Turning either of two knobs must drive both sides of a camera's focusing slide equally, and this shaft links them. Distances are from its middle, the same on both sides. It runs in 3.1 mm bores in aluminium ribs, from 33.1 to 38 mm, or to 37.6 mm at one end. Pinions 2.8 mm wide are glued on at 30.2 mm; their 3.03 mm bores have a flat 1.115 mm from the centre, and their pitch radius is 3 mm. The knobs have 3.03 mm blind bores that start at 38 mm and end at 50.5 mm, with an M2.5 set screw at 44.5 mm. Moving the slide takes 15 N·mm. A disc spring round the shaft, between the 37.6 mm rib face and its knob, presses with about 80 N and makes both knobs drag; at a friction of 0.15, the knob that isn't held adds up to 25 N·mm. All of it comes from one knob. The camera is used outdoors; 1,000 shafts a year.

Both pinions must stay in step, so the shaft needs a positive drive and little twist. It is a 3 mm rod of 303 stainless, turned, with a flat ground 0.4 mm deep from end to end. That one flat sets both pinions at the same angle and gives the knobs' set screws a seat they can't slip round.

With one knob turning, half the slide's torque and the other knob's drag, 32.5 N·mm in all, cross the 60 mm between the pinions. The twist moves the far teeth by about 0.012 mm, so the slide stays square. Shear at 40 N·mm, the most that the shaft carries, is about 11 MPa, with the flat allowed for.

The length is 100 mm, so each end stops 0.5 mm short of its knob's floor. Chamfers of 0.3 mm lead it through ribs, pinions and knobs. Stainless needs no plating, which would upset the 0.03 mm fit in the bores.

The part in OpenSCAD (millimetres):

```openscad
// Focus shaft, along z from one end; its middle is at z = 50.

$fn = 96;

SHAFT_D = 3;
SHAFT_LENGTH = 100;
SHAFT_FLAT = 0.4;

EPS = 0.01;

module shaft() {
    r = SHAFT_D / 2;
    c = SHAFT_D / 10;
    rotate_extrude()
        polygon([
            [0, 0],
            [r - c, 0],
            [r, c],
            [r, SHAFT_LENGTH - c],
            [r - c, SHAFT_LENGTH],
            [0, SHAFT_LENGTH]
        ]);
}

// The flat drives both pinions in step, and takes the knobs' set screws
module flat() {
    translate([SHAFT_FLAT - SHAFT_D / 2 - SHAFT_D, -SHAFT_D, -EPS])
        cube([SHAFT_D, 2 * SHAFT_D, SHAFT_LENGTH + 2 * EPS]);
}

difference() {
    shaft();
    flat();
}
```
